Needed: the elbow of a robot arm, 1,500 a year. Datum: elbow axis at mid-width; x forward, y left, z up, mm.

- Arm ears: inner faces y ±125. Stub pins carry bearings 60 x 95 x 23 at |y| 82 to 105, and seals 80 x 100 x 10 outside them. Sealing caps 95 x 10, at |y| 66 to 76, part the bearings from the cables.
- Link: eye 104 across, 70 wide, 50 pin at x -600, z 0; pin head on four M6, 80 circle, on the left; a 50 cap over the pin's end on the right. Force 35 kN.
- Forearm: axis z 250, face x 105, spigot 169.8 x 16, six M16 threads on 210. Moment 9,000 N m.
- Gear case: face x -130. From the forearm's axis (y, z): M10 at (±40, 130), (±100, 96), (±150, 52), (±62, -128); 8 mm dowels at (±126, 74); central bearing 80 x 16.
- Cables rise between the stub pins to motors behind.
- Right side, x -300: outlets M16x1 at z 18, M16x1.5 at z 62.
- Stop: a rubber buffer on the arm's back, 60 across, meets the lever's underside at x -369, y -82.
- Boring heads stop at 100 mm. Scale dust.

Cables must pass through a part that also takes 9,000 N m, so it is a hollow casting. Ductile iron, sand-cast round cores, suits 1,500 a year. The lever's side walls are about 20 mm thick, and the drum behind the forearm 15 mm.

Both 95 mm bearing seats run straight through their walls, and the cups bear on circlips. One boring bar then cuts them in line, and the clevis for the link in the same set-up. This keeps the two axes parallel, 600 mm apart.

The clevis leaves 80 mm for the 70 mm eye. Its shorter seat is 15 mm long and sees 17,500 / (50 x 15) = 23 MPa.

The forearm's six screws go in from behind, through bosses in the drum. At peak each takes 4 x 9,000 / (6 x 0.21) = 29 kN, well within an M16 of class 12.9.

The model, in build123d:

```python
"""Elbow housing."""

import functools
import math
from typing import NamedTuple
from build123d import *

X, Y, Z = Vector(1, 0, 0), Vector(0, 1, 0), Vector(0, 0, 1)
RIGHT, LEFT = SIDES = (-1, 1)


class Bore(NamedTuple):
    """A round seat or face, cut from top down to floor round a cored hole, or round an island that stays.
    Seats that are in line are only roughed from their own sides, and finished together."""
    name: str
    on: Plane
    d: float
    floor: float
    top: float
    cored: float = 0
    island: float = 0
    lead: float = 0
    in_line: bool = False


class Pocket(NamedTuple):
    """A flat floor in its plane, w by h with corners of radius r, cleared up to top."""
    name: str
    on: Plane
    w: float
    h: float
    top: float
    r: float = 25


class Holes(NamedTuple):
    """Holes that go down from their plane; above it, each is spot-faced sink_d wide up to sink."""
    name: str
    on: Plane
    spots: list
    d: float
    depth: float
    kind: str = "drill"
    through: bool = True
    sink: float = 0
    sink_d: float = 0
    screw: int = 0
    fine: float = 0


SCREWS = {3: (0.5, 3.4, 6.5, 5.5, 2.5), 4: (0.7, 4.5, 8, 7, 3), 5: (0.8, 5.5, 10, 8.5, 4), 6: (1, 6.6, 11, 10, 5),
          8: (1.25, 9, 15, 13, 6), 10: (1.5, 11, 18, 16, 8), 12: (1.75, 13.5, 20, 18, 10),
          16: (2, 17.5, 26, 24, 14), 20: (2.5, 22, 40, 30, 17)}
TAP_RUNOUT = 2  # pitches of core hole under a blind thread


def polar(r, angle):
    return r * math.cos(math.radians(angle)), r * math.sin(math.radians(angle))


def ring(d, count, first=None):
    """Spots evenly spaced on a circle; the first lies half a step from x, or at the angle given."""
    return [polar(d / 2, (180 / count if first is None else first) + 360 * k / count) for k in range(count)]


def four(u, v):
    return [(u, v), (-u, v), (-u, -v), (u, -v)]


def oblong(w, h, r, u=0, v=0):
    return [(u + a, v + b, r) for a, b in four(w / 2, h / 2)]


def both(half):
    """Spots or corners, and their mirror images about the second axis."""
    return half + [(-u, *rest) for u, *rest in reversed(half)]


def level(z, x=0, y=0, way=1):
    """A plane that looks up, or down."""
    return Plane((x, y, z), X, Z * way)


def flank(side, y, x=0, z=0):
    """A plane that looks to one side, y out from the middle."""
    return Plane((x, side * y, z), X, Y * side)


def across(x, y=0, z=0, way=1):
    """A plane that looks forward, or back; its second axis points up."""
    return Plane((x, y, z), Y * way, X * way)


def tapped(name, on, spots, size, depth, through=False, sink=0, sink_d=0):
    return Holes(name, on, spots, size, depth, "tap", through, sink, sink_d, size)


def fine_tapped(name, on, spots, size, pitch, depth, **spot_face):
    return Holes(name, on, spots, size, depth, "tap", fine=pitch, **spot_face)


def cleared(name, on, spots, size, depth, sink=0):
    """Clearance holes for screws whose heads bear on the plane."""
    return Holes(name, on, spots, SCREWS[size][1], depth, "drill", True, sink, SCREWS[size][2], size)


CENTRE = [(0, 0)]
DRAFT = 1.2  # degrees, on castings
STOCK = 4  # on cast faces that are machined
SKIM = 2 * STOCK  # height that is cleared over such a face
TIGHT = 0.02  # step of interference in press fits
LEAD = 0.8  # lead-in of a bored seat
TOOLING_D = 7  # holes by which a casting is screwed to its fixture
CIRCLIPS = {47: ("Circlip", 49.5, 1.85, 1.75, 4.4), 68: ("Link circlip", 71, 2.65, 2.5, 6.1), 95: ("Elbow circlip", 98.5, 3.15, 3, 8.6)}


def circlip_groove(on, bore):
    """DIN 472; the bearing lies above the plane."""
    d, width, *_ = CIRCLIPS[bore][1:]
    return Bore("circlip groove", on, d, -width, 0, bore)


CRANK = 600
OFFSET = 250


def tooling(face, spots, depth):
    """Tooling holes whose screw heads lie under a machined face."""
    return Holes("tooling holes", face.offset(-SKIM), spots, TOOLING_D, depth - SKIM, "stepped", sink=SKIM + STOCK, sink_d=22)


CLIPS = {"Trunk clip": 30, "Arm clip": 20}


def clip_spot(clip):
    """Where a P-clip's screw lies, seen from under the cable, which runs along x."""
    return [(0, CLIPS[clip] / 2 + 10)]


def clip_thread(on, clip):
    return tapped("clip screw", on, clip_spot(clip), 6, 12)


PORT_D = 16
LEVER_UNDERSIDE = [(-520, -60, 40), (-265, -28, 200)]
CLEVIS_IN = 40
CLEVIS_OUT = 90
CAP_SEAT_Y = 55
LINK_PIN_SCREWS = cleared("pin screws", level(CLEVIS_OUT + 5), ring(80, 4), 6, 5, 7)


def clevis_cuts():
    """Seats for a link pin and its cap. The cap's seat ends where the boring bar does, and the rest of its hole is wider."""
    left, right = (flank(s, CLEVIS_OUT, -CRANK) for s in (LEFT, RIGHT))
    return [
        *[Bore("cap face", on, 108, 0, SKIM, 40) for on in (left, right)],
        Bore("pin seat", left, 50, CLEVIS_IN - CLEVIS_OUT - 1, 0, 40, lead=LEAD, in_line=True),
        Bore("cap relief", right, 50.6, CAP_SEAT_Y - CLEVIS_OUT, 0, 40, lead=LEAD),
        Bore("cap seat", flank(RIGHT, CAP_SEAT_Y, -CRANK), 50, CLEVIS_IN - CAP_SEAT_Y - 1, 0, 40, in_line=True),
        tapped("pin screws", flank(LEFT, CLEVIS_OUT, -CRANK), LINK_PIN_SCREWS.spots, 6, 14)]


HOUSING_Y, DRUM_FRONT, DRUM_REAR = 118, 105, -130
LEVER = [(84, -82, 78), (98, 190, 0), (-112, 190, 0), (-112, 140, 0), (-292, 140, 40), (-520, 64, 40), (-668, 64, 16), (-668, -60, 16),
         *LEVER_UNDERSIDE, (-20, -82, 150)]
LEVER_PLAN = [(130, 200, 0), (130, -235, 0), (CLEVIS_OUT + 3, -525, 40), (CLEVIS_OUT + 3, -700, 0)]
CHANNEL_PLAN = [(98, 62, 20), (98, -330, 60), (74, -500, 12), (CLEVIS_IN, -500, 0), (CLEVIS_IN, -700, 0)]
DRUM = [(0, DRUM_FRONT + STOCK, 0), (141, DRUM_FRONT + STOCK, 0), (141, 80, 4), (135, 76, 4), (135, -30, 8), (152, -38, 8),
        (152, -72, 6), (144, -76, 4), (144, DRUM_REAR + STOCK, 0), (0, DRUM_REAR + STOCK, 0)]
SEAT_BOSS_Y, ELBOW_BEARING_Y = 64, 82
STRIKER = [(-408, -70, 0), (-408, -4, 8), (-330, 2, 8), (-330, -70, 0)]  # widens the lever's wall where it meets its buffer
NAMEPLATE_AT, NAMEPLATE_Y, NAMEPLATE_T = (-90, 112), HOUSING_Y + 4, 1
NAMEPLATE_PAD = oblong(270, 44, 8, *NAMEPLATE_AT)
NAMEPLATE_SCREWS = cleared("nameplate screws", level(NAMEPLATE_T), four(124, 11), 4, NAMEPLATE_T)
SIDE_PAD, SIDE_PAD_Y = oblong(84, 104, 10, 24, OFFSET), 146
TOP_PAD = [(-22, 340, 0), (72, 340, 0), (68, 398, 8), (-18, 398, 8)]
GEAR_CASE = [(76, -168, 16), (80, -104, 10), (184, -104, 24), (184, 42, 30), (66, 147, 130)]
TUBE_SCREWS = cleared("forearm screws", across(DRUM_REAR + 24, 0, OFFSET, -1), ring(210, 6, 0), 16, 103, 24)
GEAR_CASE_SCREWS = cleared("case screws", across(-172, way=-1), both([(40, 130), (100, 96), (150, 52), (62, -128)]), 10, 42, 78)
CASE_DOWELS = both([(126, 74)])
HOUSING_CLIP = Plane((-190, 0, 54), X, -Z)
AIR_PORT, TOOL_PORT = (fine_tapped(name, flank(RIGHT, HOUSING_Y - 2, -300, z), CENTRE, PORT_D, pitch, 20, sink=5, sink_d=30)
                       for name, z, pitch in (("air port", 18, 1), ("tool socket", 62, 1.5)))
HOUSING_CUTS = [
    *[cut for s in SIDES for cut in (
        Bore("seal seat", flank(s, HOUSING_Y), 100, -10, 0, 84, lead=LEAD),
        Bore("bearing seat", flank(s, HOUSING_Y - 10), 95 - 2 * TIGHT, SEAT_BOSS_Y + 9 - HOUSING_Y, 0, 84, lead=LEAD, in_line=True),
        circlip_groove(flank(s, ELBOW_BEARING_Y), 95),
        tapped("equipment screws", flank(s, HOUSING_Y, 20, 162), both([(25, 0)]), 10, 14),
        tapped("equipment screws", flank(s, SIDE_PAD_Y, 24, OFFSET - 34), both([(25, 0)]), 8, 12),
        tapped("equipment screws", flank(s, HOUSING_Y, 66, NAMEPLATE_AT[1]), [(0, 14), (0, -14)], 6, 10),
        tapped("nameplate screws", flank(s, NAMEPLATE_Y, *NAMEPLATE_AT), NAMEPLATE_SCREWS.spots, 4, 9))],
    *clevis_cuts(), AIR_PORT, TOOL_PORT,
    Bore("front face", across(DRUM_FRONT, 0, OFFSET), 290, 0, SKIM + 2, 160),
    Bore("forearm seat", across(DRUM_FRONT, 0, OFFSET), 170, -18, 0, 160, lead=LEAD),
    Holes("forearm screws", across(DRUM_FRONT, 0, OFFSET), TUBE_SCREWS.spots, TUBE_SCREWS.d, 112),
    Pocket("rear face", across(DRUM_REAR, 0, OFFSET + 28, -1), 420, 272, SKIM),
    Bore("bearing seat", across(DRUM_REAR, 0, OFFSET, -1), 80 + TIGHT, -16.5, 0, 70, lead=LEAD),
    Pocket("rear face between the walls", across(DRUM_REAR, 0, OFFSET - 119, -1), 166, 110, SKIM), TUBE_SCREWS,
    tapped("case screws", across(DRUM_REAR, 0, OFFSET, -1), GEAR_CASE_SCREWS.spots, 10, 21),
    Holes("dowels", across(DRUM_REAR, 0, OFFSET, -1), CASE_DOWELS, 8, 12, "ream", False)]
HOUSING_TOOLING = tooling(across(DRUM_REAR, 0, OFFSET, -1), both([(168, 24), (168, -88), (132, -92)]), 30)
HOUSING_JIG = [HOUSING_TOOLING, clip_thread(HOUSING_CLIP, "Arm clip")]
PLAN = Plane((0, 0, 0), Y, -Z)  # outlines given as (y, x)


def outline(corners, on=Plane.XY):
    """A face through corners (u, v, radius), which looks along the plane's normal."""
    if sum(a[0] * b[1] - a[1] * b[0] for a, b in zip(corners, corners[1:] + corners[:1])) < 0:
        corners = corners[::-1]
    points, bends = [Vector(u, v) for u, v, _ in corners], []
    for k, (here, (_, _, r)) in enumerate(zip(points, corners)):
        back, ahead = (points[k - 1] - here).normalized(), (points[(k + 1) % len(points)] - here).normalized()
        half = math.radians(back.get_angle(ahead)) / 2
        leg, crown = r / math.tan(half), r / math.sin(half) - r
        bends.append([here + back * leg, here + (back + ahead).normalized() * crown, here + ahead * leg] if r else [here])
    edges = []
    for bend, following in zip(bends, bends[1:] + bends[:1]):
        if len(bend) == 3:
            edges.append(Edge.make_three_point_arc(*bend))
        edges.append(Edge.make_line(bend[-1], following[0]))
    return on * Face(Wire(edges))


def prism(corners, on, low, high, edge=0):
    """An outline drawn out square between two heights over its plane, with both rims rounded."""
    with BuildPart() as body:
        extrude(outline(corners, on.offset(low)), high - low)
        if edge:
            fillet(body.faces().filter_by(on).edges(), edge)
    return body.part


def between(corners, y0, y1, edge=0):
    """A side view (x, z) drawn out square from y0 to y1."""
    return prism(corners, Plane.XZ, -y1, -y0, edge)


def boss(face, height, edge=0, taper=DRAFT):
    """A face drawn out with draft, its far rim rounded."""
    on = Plane(face)
    with BuildPart() as body:
        extrude(face, height)
        draft(body.faces().filter_by(on, reverse=True), on, taper)
        if edge:
            fillet(body.faces().sort_by(Axis(on.origin, on.z_dir))[-1].edges(), edge)
    return body.part


def pad(corners, side, y0, y1, edge=0, taper=DRAFT):
    """A side view (x, z) drawn out to one side, with draft."""
    return boss(outline([(x, -side * z, r) for x, z, r in corners], flank(side, y0)), y1 - y0, edge, taper)


def slab(corners, y0, y1, edge=0, parting=0, taper=DRAFT):
    """A side view (x, z) with draft both ways from the parting."""
    return pad(corners, RIGHT, -parting, -y0, edge, taper) + pad(corners, LEFT, parting, y1, edge, taper)


def spun(corners, on=Plane.XY):
    """A half section (radius, height, fillet) revolved about the plane's normal."""
    return Solid.revolve(outline(corners, Plane(on.origin, on.x_dir, -on.y_dir)), 360, Axis(on.origin, on.z_dir))


def rod(on, d, low, high):
    return Solid.make_cylinder(d / 2, high - low, on.offset(low))


def contour(steps, start):
    """The points (radius, z) along a list of steps."""
    points = []
    for d, end, *last in steps:
        points += [(d / 2, start), ((last or [d])[0] / 2, end)]
        start = end
    return points


def pitch_of(holes):
    return holes.fine or SCREWS[holes.d][0]


def waste(cut):
    """The solids that a machined feature takes away."""
    if isinstance(cut, Pocket):
        return [prism(oblong(cut.w, cut.h, min(cut.r, cut.h / 2 - 0.01)), cut.on, 0, cut.top)]
    if isinstance(cut, Bore):
        inner, r = cut.island / 2, cut.d / 2
        mouth = [(r, -cut.lead, 0), (r + cut.lead + cut.top, cut.top, 0)] if cut.lead else [(r, cut.top, 0)]
        return [spun([(inner, cut.floor, 0), (r, cut.floor, 0), *mouth, (inner, cut.top, 0)], cut.on)]
    steps = [(cut.d, 0)] * bool(cut.d) + [(cut.sink_d, cut.sink)] * bool(cut.sink)
    bottom = -cut.depth
    if cut.kind == "stepped":
        steps[:1] = [(cut.d, 0.3 * (cut.d - cut.sink_d)), (cut.d, 0, cut.sink_d)]
    if "tap" in cut.kind and not cut.through:
        steps.insert(0, (cut.d - pitch_of(cut), bottom))
        bottom -= TAP_RUNOUT * pitch_of(cut)
    half = [(r, z, 0) for r, z in dict.fromkeys([(0, bottom), *contour(steps, bottom), (0, cut.sink)])]
    return [spun(half, Plane(cut.on.from_local_coords(spot), cut.on.x_dir, cut.on.z_dir)) for spot in cut.spots]


def machine(cuts):
    """Takes the features off the part that is being built."""
    for cut in cuts:
        add(waste(cut), clean=cut is cuts[-1], mode=Mode.SUBTRACT)


@functools.cache
def housing_body():
    with BuildPart() as body:
        add(slab(LEVER, -HOUSING_Y, HOUSING_Y, 9))
        add(prism(both(LEVER_PLAN), PLAN, -300, 300), mode=Mode.INTERSECT)
        add(spun(DRUM, Plane((0, 0, OFFSET), -Z, X)))
        add(prism(both(GEAR_CASE), across(DRUM_REAR, 0, OFFSET), -STOCK, 30, 3))
        add(slab(TOP_PAD, -70, 70, 6))
        for side in SIDES:
            add(pad(NAMEPLATE_PAD, side, HOUSING_Y - 10, NAMEPLATE_Y, 3))
            add(pad(SIDE_PAD, side, HOUSING_Y, SIDE_PAD_Y, 5, 3))
    return body.part


@functools.cache
def housing_rooms():
    with BuildPart() as channel:
        add(prism(both(CHANNEL_PLAN), PLAN, -160, 120))
        add(between([(-135, 78, 0), (-100, 78, 0), (-90, 104, 10), (135, 104, 0), (135, 190, 0), (-135, 190, 0)], -130, 130), mode=Mode.SUBTRACT)
        add(between(oblong(46, 48, 8, -522, 50), -60, 60), mode=Mode.SUBTRACT)
        add(between(oblong(56, 20, 6, HOUSING_CLIP.origin.X, HOUSING_CLIP.origin.Z + 10), -110, 110), mode=Mode.SUBTRACT)
        for side in SIDES:
            add(Solid.make_cone(62, 72, 46, flank(side, SEAT_BOSS_Y)), mode=Mode.SUBTRACT)
        add(between(STRIKER, -130, -48), mode=Mode.SUBTRACT)
        add(prism(oblong(112, 150, 14, 0, -30), across(0), 40, 120))
    axis = across(0, 0, OFFSET)
    with BuildPart() as drum:
        add(spun([(0, -150, 0), (35, -150, 0), (35, -104, 0), (120, -104, 10), (120, 82, 10), (80, 82, 0), (80, 130, 0), (0, 130, 0)], axis))
        for angle in range(0, 360, 60):
            add(prism(oblong(70, 36, 17, 122), Plane(axis.location * Rot(0, 0, angle)), -110, 90), mode=Mode.SUBTRACT)
    return [channel.part, drum.part, rod(flank(LEFT, 0), 84, -135, 135), rod(flank(LEFT, 0, -CRANK), 40, -110, 110)]


body = housing_body()
rooms = housing_rooms()
cuts = HOUSING_CUTS + HOUSING_JIG

with BuildPart() as piece:
    add(body)
    for room in rooms:
        add(room, mode=Mode.SUBTRACT)
    machine(cuts)

result = piece.part
```
